- Covers the motor on top of a robot's elbow, and is the way in to it.
- The outer edge of the opening's rim lies in a plane that rises toward the front at 24° and passes 70 mm from the elbow axis. From the foot of that perpendicular it runs 77 mm back and 122 mm forward along the slope. It is 119 mm wide, narrowing to 95 mm at the front.
- Four M4 threads in this plane: 30 mm forward and 56 mm back, 53 mm either side.
- The motor lies level, 40 mm square, from 30 mm behind the elbow axis to 72 mm ahead. Its top is 107 mm above that axis. Cables need room behind it.
- IP40, workshop knocks, painted.
- One per robot, 3,000 a year.

A level motor behind a sloping opening calls for a wedge: almost nothing at the front, deep at the back. The top is level, 116 mm above the elbow axis. With a 2.5 mm wall that leaves about 6 mm over the motor, and the space behind it is free for cables.

Pressure die casting in A380 gives this thin, deep shell in one piece at 3,000 a year. It must leave the die square to the sloping rim. So the sides lean in by about 14° and the back by about 18°. Both also make the cover look lighter. The top's edges are rounded to 4 mm, and the back is a large curve.

Only four screws hold it, two on each side. They sit on 4 mm seats near the rim, in notches that open sideways through the leaning walls. A hex key reaches them straight along the pull direction, and the die needs no slides.

The model, in build123d:

```python
"""Elbow cover."""

import math
from collections import namedtuple
from functools import cache
from build123d import *

DRAFT = 1.5
SHELL = 2.5
SLOPE = math.tan(math.radians(DRAFT))
SCREW_SEAT = {3: 3, 4: 4}  # thickness of a cover under its screws
ELBOW_SIDE = 60
ELBOW_BACK = -100
ELBOW_TOP = 116
HATCH_ANGLE, HATCH_FROM_AXIS, HATCH_BACK, HATCH_FRONT = 24, 70, -77, 122
HATCH_SCREWS = [(30, 53, 90), (-56, 53, 90), (30, -53, -90), (-56, -53, -90)]
Z = (0, 0, 1)


def rounded(corners):
    """The circles (u, v, r) that round an anticlockwise polygon's corners (u, v, r); r is negative at a hollow corner."""
    circles = []
    for k, (u, v, r) in enumerate(corners):
        here = Vector(u, v)
        back, on = ((Vector(*corners[i % len(corners)][:2]) - here).normalized() for i in (k - 1, k + 1))
        centre = here + (back + on).normalized() * (r / math.sin(math.radians(back.get_angle(on) / 2)))
        circles.append((centre.X, centre.Y, math.copysign(r, on.cross(back).Z)))
    return circles


def outline(circles, inset=0.0):
    """The closed line that runs anticlockwise round circles (u, v, r) and along their tangents, set in by inset."""
    circles = [(Vector(u, v), r - inset if r else 0) for u, v, r in circles]
    spans = []
    for (a, ra), (b, rb) in zip(circles, circles[1:] + circles[:1]):
        way = (b - a).normalized().rotate(Axis.Z, math.degrees(math.asin((ra - rb) / (b - a).length)))
        out = Vector(way.Y, -way.X)
        spans.append((a + out * ra, b + out * rb, way))
    edges = []
    for (start, end, way), (following, _, _) in zip(spans, spans[1:] + spans[:1]):
        edges.append(Edge.make_line(start, end))
        if (following - end).length > 1e-6:
            edges.append(Edge.make_tangent_arc(end, way, following))
    return Wire(edges)


def across(y):
    """The plane at y with x and z as its axes."""
    return Plane.XZ.offset(-y)


def slab(circles, levels, plane=across):
    """A solid through one outline at levels (height, inset): drafts and bevels."""
    return Solid.make_loft([plane(h) * outline(circles, inset) for h, inset in levels], ruled=True)


def spun(profile, plane=Plane.XY):
    """A solid of revolution about the plane's normal, from points (r, height)."""
    face = Face(Wire.make_polygon([(r, 0, h) for r, h in profile]))
    return plane.location * Solid.revolve(face, 360, Axis.Z)


def without(shape, *tools):
    return shape - list(tools) if tools else shape


CLEAR = {3: 3.4, 4: 4.5, 5: 5.5}
HEAD = {3: 5.5, 4: 7, 5: 8.5, 8: 13, 12: 18}


def top(z):
    return Plane.XY.offset(z)


def rod(d, plane, low, high, taper=0.0):
    """A round body on a plane's normal; taper is how much its radius shrinks per mm toward high."""
    return spun([(0, low), (d / 2, low), (d / 2 - taper * abs(high - low), high), (0, high)], plane)


def rods(d, plane, points, low, high, taper=0.0):
    return [rod(d, plane.shift_origin(plane.from_local_coords(p)), low, high, taper) for p in points]


def tongues(d, plane, screws, start, end):
    """Round-ended bodies that run from each screw out through the edge and widen from start to end: bosses, or the notches in them."""
    tongue = slab([(0, 0, d / 2), (16, 0, d / 2)], [(start, 0), (end, -SLOPE * abs(end - start))], top)
    return [plane.location * Pos(u, v) * Rot(0, 0, angle) * tongue for u, v, angle in screws]


Cover = namedtuple("Cover", "skin room notches rim")  # the cavity forms the skin and notches, the core the room


def cover(skin, room, rim, screws, size, height=30):
    pins = rods(CLEAR[size], rim, [(u, v) for u, v, _ in screws], -0.5, SCREW_SEAT[size] + 1, -SLOPE)
    notches = [notch + pin for notch, pin in zip(tongues(HEAD[size] + 1.2, rim, screws, SCREW_SEAT[size], height), pins)]
    return Cover(skin, without(room, *tongues(HEAD[size] + 1.2 + 2 * SHELL, rim, screws, -2, height)), notches, rim)


HATCH = Plane.XY.rotated((0, -HATCH_ANGLE, 0)).offset(HATCH_FROM_AXIS)


def hatch_outline(back=HATCH_BACK, side=ELBOW_SIDE - 0.5, nose=12):
    half = [(back, -side, 14), (HATCH_FRONT - 34, -side, 60), (HATCH_FRONT, nose - side, 12)]
    return rounded(half + [(u, -v, r) for u, v, r in half[::-1]])


@cache
def elbow_cover():
    """In the frame of the slanted hatch: a wedge with a level top and leaning sides."""
    rise = 76

    def wedge(wall, start):
        crest = hatch_outline(HATCH_BACK + rise * math.tan(math.radians(HATCH_ANGLE - 2)), ELBOW_SIDE - 24)
        with BuildPart() as body:
            add(Solid.make_loft([top(start) * outline(hatch_outline(), wall), top(rise + 16) * outline(crest, wall)], ruled=True))
            add(HATCH.location.inverse() * slab([(ELBOW_BACK + 55, ELBOW_TOP - 80, 80 - wall), (-150, -60, 0), (200, -60, 0), (200, ELBOW_TOP - wall, 0)], [(-80, 0), (80, 0)]), mode=Mode.INTERSECT)
            roof = [face for face in body.faces() if face.normal_at().dot(HATCH.to_local_coords(HATCH.origin + Z)) > 0.8]
            fillet([edge for face in roof for edge in face.edges() if sum(edge in other.edges() for other in roof) == 1], 4 - wall)
        return body.part

    return cover(wedge(0, 0), wedge(SHELL, -1), top(0), HATCH_SCREWS, 4, rise + 16)


parts = elbow_cover()

with BuildPart() as shell:
    add(parts.skin)
    add(parts.room, mode=Mode.SUBTRACT)
    add(parts.notches, mode=Mode.SUBTRACT)

result = shell.part
```
